- Closes the underside of a tracked carrier's hull and ties its two side plates together.
- Datum: ground, centre line, and y rearward from a plane 165 mm ahead of the nose.
- Side plates: inner faces 834 apart.
- Nose panel: foot at y 165, 335 high. Its corners run back at 45° from 345 off centre to 423.
- Rear end: y 2,180, 380 high. A tow lug and a cross beam sit on the rise there.
- Three 100 mm square cross members lie on it at y 720, 1,380 and 1,690, with their undersides at 236.
- Engine drain plug above y 1,540, on centre.
- Keep 200 clear above ground, fittings included.
- Stumps scrape it. Rain and chaff collect inside and must be washed out.
- 25 a year.

The floor has to join a nose at 335 and a tail at 380 to a low middle, so it is one S355 plate, 6 mm thick, laser cut and bent twice. The front rises at 31° and rides over stumps, and the tail rises at 51°.

The flat underside lies at 230. That leaves 30 mm above the 200 limit for a hatch and its bolt heads. The 400 × 400 wash-out opening is centred at y 1,050, because the gap between the first two cross members is 560 long there. Four M8 threads on a 440 square hold its hatch.

The cross members stand 100 high across the floor's full width and part it into four bays. That opening alone would leave chaff trapped in three of them, before the first member and behind the second and third, where it can catch fire under the engine. So each of these bays has its own opening, 400 wide: 200 long at y 510 and 1,900, and 120 long at y 1,535, where the members are only 210 apart. Each has four M8 threads, 20 outside its edges. I ask the hatch's designer for three more hatches, 4 mm thick: two of 480 × 280 and one of 480 × 200.

Eight 20 mm holes drain water, two in each bay, and the opening at y 1,535 gives access to the engine's plug once its hatch is off. The front corners are cut at 45° in plan to follow the nose. A sharp stump under the machine's full weight can dent the plate between members, which I accept.

The model, in build123d:

```python
"""Floor."""

import math
from build123d import *

PLATE = 6
BEND_R = {2: 3, 3: 4, 4: 5, 6: 14}
HULL_X, NOSE_Y, NOSE_X, NOSE_FOOT, REAR_Y = 423, 165, 345, 335, 2180
HULL_IN = HULL_X - PLATE
CHAMFER_Y = NOSE_Y + HULL_X - NOSE_X
FLOOR_Z, RAMP_Y, TAIL = 230, 340, (2060, 380)
BELLY_Y, BELLY, BELLY_BOLTS = 1050, (400, 400, 40), (440, 440)  # the hatch that chaff is washed out through
BAYS = ((510, 200), (1535, 120), (1900, 200))  # y and length of the same in the other bays
CUT = Mode.SUBTRACT


def outline(*corners):
    """A polygon through corners (u, v), or (u, v, radius) where the corner is rounded."""
    face = Face(Wire.make_polygon([c[:2] for c in corners]))
    for u, v, radius in (c for c in corners if len(c) == 3):
        face = face.fillet_2d(radius, [face.vertices().sort_by_distance((u, v, 0))[0]])
    add(face if face.normal_at().Z > 0 else -face)


def discs(d, *centres):
    """Circles of one diameter at the given centres."""
    with Locations(*centres):
        Circle(d / 2)


def strip(t, *points):
    """The section of a bent sheet: one face runs through the points, and the metal lies to its left."""
    points = [Vector(*p) for p in points]
    lefts = [Vector(a.Y - b.Y, b.X - a.X).normalized() for a, b in zip(points, points[1:])]
    near, far = [], []
    for p, before, after in zip(points, lefts[:1] + lefts, lefts + lefts[-1:]):
        q, turn = p + (before + after) * (t / (1 + before.dot(after))), before.cross(after).Z
        radii = [(BEND_R[t] + t * (turn > 0),), (BEND_R[t] + t * (turn < 0),)] if abs(turn) > 1e-6 else [(), ()]
        near.append((p.X, p.Y, *radii[0]))
        far.append((q.X, q.Y, *radii[1]))
    outline(*near, *far[::-1])


def grid(us, vs):
    return [(u, v) for u in us for v in vs]


def corners(size, centre=(0, 0)):
    """The corners of a rectangular pattern."""
    return sorted({(centre[0] + u, centre[1] + v) for u, v in grid(pair(size[0] / 2), pair(size[1] / 2))})


def pair(u):
    return (-u, u)


def turned(point, angle, centre=(0, 0)):
    c, s = math.cos(math.radians(angle)), math.sin(math.radians(angle))
    return centre[0] + c * point[0] - s * point[1], centre[1] + s * point[0] + c * point[1]


RAMP = math.degrees(math.atan2(NOSE_FOOT - FLOOR_Z, RAMP_Y - NOSE_Y))


def ramp_at(y):
    return NOSE_FOOT - (y - NOSE_Y) * math.tan(math.radians(RAMP))


under = Plane((0, NOSE_Y, NOSE_FOOT), (1, 0, 0), (0, *turned((0, 1), -RAMP)))
with BuildPart() as floor:
    with BuildSketch(Plane.YZ):
        strip(PLATE, (NOSE_Y + 5, ramp_at(NOSE_Y + 5)), (RAMP_Y, FLOOR_Z), (TAIL[0], FLOOR_Z), (REAR_Y, TAIL[1]))
    extrude(amount=HULL_IN, both=True)
    with BuildSketch(under):
        for s in pair(1):
            outline((s * (NOSE_X - 8), 0), (s * HULL_X, 0), (s * HULL_X, (CHAMFER_Y - NOSE_Y + 8) / math.cos(math.radians(RAMP))))
    extrude(amount=PLATE, mode=CUT)
    with BuildSketch(Plane.XY.offset(FLOOR_Z)):
        discs(20, *grid(pair(300), (500, 1050, 1535, 1900)))  # water drains
        with Locations((0, BELLY_Y)):
            RectangleRounded(*BELLY)
        discs(8, *corners(BELLY_BOLTS, (0, BELLY_Y)))
        for y, long in BAYS:  # the middle one is also under the engine's drain plug
            with Locations((0, y)):
                RectangleRounded(BELLY[0], long, BELLY[2])
            discs(8, *corners((BELLY_BOLTS[0], long + 40), (0, y)))
    extrude(amount=PLATE, mode=CUT)

result = floor.part
```
